This part gives an alarm clock its slim brass-coloured front edge and ties the works to the case. Depths run back from the case's front edge; distances are from the clock's axis to the middle of a side.

- Case: rounded square 90 mm across, sides R110, corners R29. Its front edge is 1.1 mm wide. Inside, it tapers inwards by 4.5° to depth 17, where the wall thickens.
- Works: a cup, 42.7 mm from the axis at depth 1.1 and 41.6 at depth 14.8, where its back face needs support. Screws pull it backwards with up to 280 N in all.
- Window: enters last, from the front. Four nubs, 8 mm wide, at the middles of the sides, reach 43.45 mm and snap behind an edge at 42.9 mm, depth 0.
- Visible edge under 2.5 mm wide.
- Light and cheap; moulds without sliding cores.
- 50,000 a year.

The part must look like brass, yet line a 1.1 mm gap between case and works. Moulded ABS, plated and lacquered, does both for about 5 g; solid brass would weigh about 40 g.

A band 1.4 mm high, 1.5 mm wide at its front and 2.1 mm at its back, lies on the case's front edge. Behind it a 0.9 mm skirt follows the taper, with 0.1 mm to the case and 0.1 mm to the cup. It ends at depth 16, before the case's wall thickens.

The skirt carries a 1.2 mm ledge at depth 14.8. Between the nubs' slots, some 240 mm of it joins the skirt. Spread evenly, 280 N is about 1.2 N/mm there; on a lever of 1.7 mm that bends the ledge to about 8.5 MPa. The thinner skirt bears more: with 2.15 mm to its middle, bending and pull together make about 20 MPa just above the ledge. That is half the yield strength of ABS, some 40 MPa, so it holds, but under this standing load it will creep a little and ease the screws' pull.

Four slots, 9.5 mm wide at the back, make room for the nubs. They run out through the back, so the core forms them in a straight pull. The mouth flares from 42.9 to 43.5 mm to lead the nubs in.

The part in OpenSCAD (millimetres):

```openscad
// Rim.

$fn = 96;

DRAFT = 1;
RIB_DRAFT = 0.5;
PLATE = 1.8;  // wall of the flat mouldings
WIDTH = 90;
SIDE_R = 110;
CORNER_R = 29;
TAPER = 4.5;  // the case narrows to the back, and so leans back on the table
LIP = 1.1;
RIM_W = 1.5;
RIM_H = 1.4;
RIM_EDGE_R = 0.4;
SKIRT_T = 0.9;  // its skirt lies between the shell and the carrier's wall
NEST_PLAY = 0.1;
SLOT_W = 9.5;  // in the skirt, for the lens's nubs
SLOT_DEEP = 3.6;
SEAT_INSET = 5;  // the ledge behind the carrier
SEAT_T = 1.2;
DIAL_DEPTH = 12.5;
DIAL_T = 0.5;
SLOPE = tan(TAPER);
SKIRT_INSET = LIP + NEST_PLAY;
BORE_INSET = SKIRT_INSET + SKIRT_T;
CARRIER_DEPTH = DIAL_DEPTH + DIAL_T;
SEAT_DEPTH = CARRIER_DEPTH + PLATE;
RIM_DEPTH = SEAT_DEPTH + SEAT_T;

ARC_STEPS = $fn / 3;  // facets in each arc of the outline
EDGE_STEPS = $fn / 8;  // facets across the rounded edge
eps = 0.01;

// The case's rounded square at height z, so far inside the front edge.
function outline(z, inset = 0) =
    let (
        centre = SIDE_R - WIDTH / 2,  // of a side's arc, beyond the middle
        reach = SIDE_R - CORNER_R,  // from there to the centre of a corner's arc
        corner = (sqrt(2 * pow(reach, 2) - pow(centre, 2)) - centre) / 2,  // x and y of the latter
        meet = atan2(corner, centre + corner),  // angle where side and corner meet
        arcs = [  // x, y, radius, first and last angle
            [-centre, 0, SIDE_R - inset, -meet, meet],
            [corner, corner, CORNER_R - inset, meet, 90 - meet]
        ]
    )
    [
        for (turn = [0:90:270], arc = arcs, i = [0:ARC_STEPS - 1])
            let (
                a = arc[3] + (arc[4] - arc[3]) * i / ARC_STEPS,
                x = arc[0] + arc[2] * cos(a),
                y = arc[1] + arc[2] * sin(a)
            )
            [x * cos(turn) - y * sin(turn), x * sin(turn) + y * cos(turn), z]
    ];

// A solid through rounded squares, given as [z, inset] from the top down.
module loft(sections) {
    n = 8 * ARC_STEPS;
    last = len(sections) - 1;
    polyhedron(
        points = [for (s = sections) each outline(s[0], s[1])],
        faces = [
            [for (i = [n - 1:-1:0]) i],
            for (k = [0:last - 1], i = [0:n - 1])
                let (j = (i + 1) % n)
                [k * n + i, k * n + j, (k + 1) * n + j, (k + 1) * n + i],
            [for (i = [0:n - 1]) last * n + i]
        ],
        convexity = 4
    );
}

// The rounded square from z = start down to z = end, narrowing on the way.
module slab(inset, start, end, taper = DRAFT) {
    loft([[start, inset], [end, inset + (start - end) * tan(taper)]]);
}

// slots for the lens's nubs
module slots() {
    height = RIM_DEPTH + 3 * eps;
    narrowing = 2 * height * tan(RIB_DRAFT);
    for (turn = [0:90:270])
        rotate(turn)
            translate([WIDTH / 2, 0, -RIM_DEPTH - eps])
                linear_extrude(
                    height = height,
                    scale = [1 - narrowing / (2 * SLOT_DEEP), 1 - narrowing / SLOT_W]
                )
                    square([2 * SLOT_DEEP, SLOT_W], center = true);
}

module bore() {
    loft([
        [RIM_H + eps, RIM_W],
        [RIM_H, RIM_W],  // its mouth leads the nubs in
        [0, BORE_INSET],
        [-SEAT_DEPTH, BORE_INSET + SEAT_DEPTH * SLOPE]
    ]);
}

// The front band, with its outer edge rounded.
module band() {
    edge_z = RIM_H - RIM_EDGE_R;  // centre of the rounding
    edge_inset = edge_z * tan(DRAFT) + RIM_EDGE_R / cos(DRAFT);
    loft([
        for (i = [0:EDGE_STEPS])
            let (a = 90 - (90 - DRAFT) * i / EDGE_STEPS)
            [edge_z + RIM_EDGE_R * sin(a), edge_inset - RIM_EDGE_R * cos(a)],
        [0, 0]
    ]);
}

module rim() {
    difference() {
        union() {
            difference() {
                slab(SKIRT_INSET, eps, -RIM_DEPTH, TAPER);
                slots();
            }
            band();
        }
        bore();
        slab(SEAT_INSET, -SEAT_DEPTH + eps, -RIM_DEPTH - eps);
    }
}

rim();
```
